A robot's base has a spare window for a connector that some buyers add later. Until then a blank has to close it, and the buyer should be able to cut his own hole in that blank.

Measured from the window's centre:
- Window: 52 × 30 mm.
- Round it, in the aluminium panel, runs an O-ring of 2 mm cord in a groove 1.55 mm deep. The groove's outer edge measures 62 × 40 mm.
- Four M4 threads at ±30 and ±23 mm.
- The raised seat measures 89 × 59 mm, with rounded corners.
- IP67; the base is hosed down.
- 1,500 a year.

A flat plate does the whole job, as the groove is in the panel. It is cut by laser from 2 mm mild steel, tumbled to break its edges, and zinc plated against the water. The buyer can still drill or punch it with hand tools.

Thickness follows from the O-ring, which is squeezed by 0.45 mm and pushes back with roughly 1.5 N/mm. Between screws 60 mm apart, a strip 15 mm wide and 2 mm thick bows by about 0.1 mm, so the ring stays squeezed.

The outline is 88 × 58 mm with 10 mm corners. It covers the groove all round and stays within the seat. Holes of 4.5 mm give the M4 screws some play.

The part in CadQuery (millimetres):

```python
"""Customer plate."""

import cadquery as cq

CLEAR = {3: 3.4, 4: 4.5, 5: 5.5, 6: 6.6, 8: 9, 10: 11, 12: 13.5}
BLANK = (88, 58, 10)
BLANK_SCREWS = (60, 46)
PLATE = 2

wide, high, radius = BLANK

result = (
    cq.Workplane("XY")
    .rect(wide, high)
    .extrude(PLATE)
    .edges("|Z")
    .fillet(radius)
    .faces(">Z")
    .workplane(origin=(0, 0, PLATE))
    .rarray(*BLANK_SCREWS, 2, 2)
    .hole(CLEAR[4])
)
```
